Design the sheet for the fixed, 10 mm high core of an angle sensor, which reads a turning iron ring of 118 mm with 150 teeth. The core sits in a 159 mm bore and is held by six M3 screws with 6 mm washers, evenly spaced on a 152 mm circle; before locking, a fitter must be able to turn it by at least one tooth, 2.4°. It carries 18 ready-wound bobbins in three phases, each 8 mm long with an 8.8 mm wide opening, pushed on from the inside until they seat at a radius of 69.5 mm. Running clearance is 0.2 mm, the room is dry, and 20,000 sheets are used a year.

Ready-wound bobbins can only slide over straight poles, so the 18 poles have no shoes. Each is 8.5 mm wide, which is four teeth and the three notches between them, and gives the bobbin 0.3 mm of play. The poles stand 20° apart, or 8 1/3 teeth, so three neighbours read three phases.

The root is an 18-sided polygon, which gives every bobbin a flat seat at 69.5 mm. Pole tips lie at radius 59.2 mm, 0.2 mm from the ring. Notches are 1.4 mm wide and 1.2 mm deep.

Six slots, 7 by 3.4 mm, let the M3 screws travel 4 mm along the circle. At 76 mm radius that is 3°, more than one tooth. They lie behind poles, with 4.8 mm of iron between slot and root.

The outside is 158.92 mm, so the core turns in its seat with 0.08 mm of play. The sheets are 0.5 mm M400-50A, stamped to finished size and bonded.

CAD program (build123d, mm):

```python
"""Resolver stator lamination."""

from math import cos, radians, sin
from build123d import *

CLEARANCE = {3: 3.4, 4: 4.5, 5: 5.5}
TEETH = 150
POLES = 18
SHEET = 0.5
RESOLVER_ROTOR_D = 118
RESOLVER_GAP = 0.2
RESOLVER_D = 159
RESOLVER_PLAY = 0.08  # of the core in its bore, on the diameter
RESOLVER_ROOT, RESOLVER_POLE, RESOLVER_POLE_TEETH, RESOLVER_NOTCH, RESOLVER_TOOTH_H = 69.5, 8.5, 4, 1.4, 1.2
RESOLVER_PCD, RESOLVER_ANGLE, RESOLVER_SLOT = 152, 30, 7  # the slots give more than one tooth of adjustment
POLE_PITCH, TOOTH_PITCH = 360 / POLES, 360 / TEETH
FIRST_POLE = POLE_PITCH / 2  # a winding slot lies on +x


def polar(r, angle):
    return r * cos(radians(angle)), r * sin(radians(angle))


def circle_of(pcd, count, first=0):
    return [polar(pcd / 2, first + 360 * k / count) for k in range(count)]


RESOLVER_HOLES = circle_of(RESOLVER_PCD, 6, RESOLVER_ANGLE)


def pole_notches(r, teeth):
    """Places of the notches between the teeth of every pole."""
    angles = [FIRST_POLE + pole * POLE_PITCH + (k + 1 - teeth / 2) * TOOTH_PITCH for pole in range(POLES) for k in range(teeth - 1)]
    return [Location(polar(r, a), a) for a in angles]


gap = RESOLVER_ROTOR_D / 2 + RESOLVER_GAP
with BuildPart() as sheet:
    with BuildSketch():
        Circle((RESOLVER_D - RESOLVER_PLAY) / 2)
        RegularPolygon(RESOLVER_ROOT, POLES, major_radius=False, mode=Mode.SUBTRACT)
        with PolarLocations((gap + RESOLVER_ROOT) / 2, POLES, FIRST_POLE):
            Rectangle(RESOLVER_ROOT - gap + 2, RESOLVER_POLE)
        Circle(gap, mode=Mode.SUBTRACT)
        with Locations(pole_notches(gap, RESOLVER_POLE_TEETH)):
            SlotOverall(2 * RESOLVER_TOOTH_H, RESOLVER_NOTCH, mode=Mode.SUBTRACT)
        with PolarLocations(RESOLVER_PCD / 2, len(RESOLVER_HOLES), RESOLVER_ANGLE):
            SlotOverall(RESOLVER_SLOT, CLEARANCE[3], rotation=90, mode=Mode.SUBTRACT)
    extrude(amount=SHEET)

result = sheet.part
```
